A water pipe of 114.3 mm rises through a robot's deck and ends in a 229 mm flange, whose underside is 23 mm above the deck. The deck's hole is 238 mm, so that it can be lowered over the flange. Design the cover for the front half of the gap that is left. Sizes are from the pipe's axis, forward and sideways.

1. It must go on with the flange in place. A second cover closes the rear half.
2. Hatches 3.04 thick lie on the deck from 139 out on both sides; their front edges start 321 forward.
3. The hatches' flat hinges have their fixed leaves on this cover, each with two M5 screws into the deck: 239 and 277 forward, 120 to each side.
4. A camera hood's foot starts 361 forward.
5. A cable gland, 23 across its corners, stands on the deck 221 forward and 60 to the right.
6. Rain and hose water. 40 a year.

The flange is wider than the pipe by far, so a closed ring can't pass it. I split the cover at the pipe's axis and slide this half in from the front, through the 23 mm under the flange. Its rear edge has a half-round notch of 116.3, 1 mm clear of the pipe.

The sheet is 3.04 mm mild steel, the same as the hatches. Both hinge leaves then lie at one height, and flat hinges work without packing. It is laser-cut and powder-coated, with no folds.

It is 270 wide, which covers the 238 hole and leaves 4 to each hatch. It ends 322 forward at the sides, level with the hatches, and 351 in the middle, 10 short of the hood's foot. The four 5.5 hinge-screw holes also hold it down, so it needs no screws of its own. A 26 hole clears the gland.

CAD program (CadQuery, mm):

```python
"""Front deck plate. It lies on the deck at z = 0; forward is -y, the robot's left is +x, and the pipe's axis is at y = -447."""

import cadquery as cq

T_SHELL = 3.04
CLEAR = {3: 3.4, 4: 4.5, 5: 5.5, 6: 6.6, 8: 9, 10: 11, 12: 13.5, 16: 17.5}
SIDES = (1, -1)  # the robot's left, then its right

FRONT_MONITOR_Y = -447
HATCH_X, HATCH_Y = 137, -500  # the deck hatch's hinge line, and where lengths along it start
HATCH_HINGE = 205  # forward along the hinge line
HINGE_SCREW_U = 19
HINGE_SCREW_V = 17
STRIP_FRONT = [
    (0, -798),
    (135, -769),
    (135, FRONT_MONITOR_Y - 0.5),
    (-135, FRONT_MONITOR_Y - 0.5),
    (-135, -769),
]
MAIN_D = 114.3
FRONT_LEAD = (-60, -668)

hinge_screws = [
    (side * (HATCH_X - HINGE_SCREW_V), HATCH_Y - HATCH_HINGE + s * HINGE_SCREW_U)
    for side in SIDES
    for s in SIDES
]

result = (
    cq.Workplane("XY")
    .polyline(STRIP_FRONT)
    .close()
    .extrude(T_SHELL)
    .faces(">Z")
    .workplane(origin=(0, 0, 0))
    .pushPoints([(0, FRONT_MONITOR_Y)])
    .hole(MAIN_D + 2)
    .pushPoints(hinge_screws)
    .hole(CLEAR[5])
    .pushPoints([FRONT_LEAD])
    .hole(26)
)
```
